An exoskeleton's harness has a strap that passes under each of the wearer's thighs and fastens in front. This part hangs the front buckle from the waist belt.

- Waist belt: webbing 38 mm wide and 1.5 mm thick, lying flat against the body. It is sewn.
- Buckle: flat steel, with a slot 46 mm long; its upper bar is 3.5 × 2.5 mm in section. The bar's centre hangs 98 mm below the belt's top edge.
- The buckle must not come off when the strap is open.
- Pull: up to 500 N downward, if one thigh strap catches half of a 100 kg wearer.
- It lies against clothing and is washed with the harness.
- Two per machine, twenty a year.

Webbing does this without any hard part against the belly. I use 45 mm webbing, 1.5 mm thick, which fills the buckle's 46 mm slot with a little play, cut to length with its ends sealed against fraying.

One length makes both joints. At the top it folds over the belt's upper edge, so the pull hangs on the belt itself and the thread doesn't carry it alone. The free end comes down 70 mm in front: 38 mm across the belt and 32 mm below it, where the tab is sewn to itself.

At the bottom it turns round the buckle's bar and goes back up, with another 70 mm to sew. That is about one and a half webbing widths, room for a proper stitch pattern. The sewn eye keeps the buckle captive. The long run between them is 98 mm, as the buckle's height asks.

The part in CadQuery (millimetres):

```python
"""Buckle tab."""

import math
import cadquery as cq

WEB_T = 1.5
BUCKLE_WEB = 38
WIDE_WEB = 45
BAR_D = 4
BELT_Z = 1027
WEB_LAP = WEB_T + 0.15
SEAM_L = 70
BELT_TOP = BELT_Z + BUCKLE_WEB / 2
BUCKLE_TAB_AT = (76, 948)


def polar(r, angle):
    return r * math.cos(math.radians(angle)), r * math.sin(math.radians(angle))


def eye(side):
    """Webbing turned back round a buckle's bar, and sewn to itself."""
    radius, ease, slope = (BAR_D + WEB_T) / 2, 10, 15
    cos, sin = polar(1, slope)
    run = (radius * (1 + cos) - ease * (1 - cos) - WEB_LAP) / sin
    # the end of the turn round the bar, then the start, middle and end of the easing bend
    x, y = polar(radius + side, 270 - slope)
    points = [(x, y - radius)]
    centre_x, centre_y = -(radius + ease) * sin - run * cos, -WEB_LAP - ease
    for angle in (90 - slope, 90 - slope / 2, 90):
        x, y = polar(ease - side, angle)
        points.append((centre_x + x, centre_y + y))
    return points


def buckle_tab():
    """Hung over the waist belt and sewn through it, with the buckle in an eye below. x runs down from the centre of the buckle's bar, with the belt's top edge at -98, and y runs toward the wearer."""
    long = BELT_TOP - BUCKLE_TAB_AT[1]
    half = WEB_T / 2
    mid_y = -(BAR_D + WEB_T) / 2
    inner, outer = BAR_D / 2, BAR_D / 2 + WEB_T
    out_turn, out_start, out_mid, out_end = eye(half)
    in_turn, in_start, in_mid, in_end = eye(-half)

    return (
        cq.Workplane("XY", origin=(0, 0, -WIDE_WEB / 2))
        .moveTo(SEAM_L - long, mid_y - outer)
        .lineTo(-long, mid_y - outer)
        .threePointArc((-long - outer, mid_y), (-long, mid_y + outer))
        .lineTo(0, mid_y + outer)
        .threePointArc((outer, mid_y), out_turn)
        .lineTo(*out_start)
        .threePointArc(out_mid, out_end)
        .lineTo(out_end[0] - SEAM_L, out_end[1])
        .lineTo(in_end[0] - SEAM_L, in_end[1])
        .lineTo(*in_end)
        .threePointArc(in_mid, in_start)
        .lineTo(*in_turn)
        .threePointArc((inner, mid_y), (0, mid_y + inner))
        .lineTo(-long, mid_y + inner)
        .threePointArc((-long - inner, mid_y), (-long, mid_y - inner))
        .lineTo(SEAM_L - long, mid_y - inner)
        .close()
        .extrude(WIDE_WEB)
        .edges("|Y")
        .fillet(2)
    )


result = buckle_tab()
```
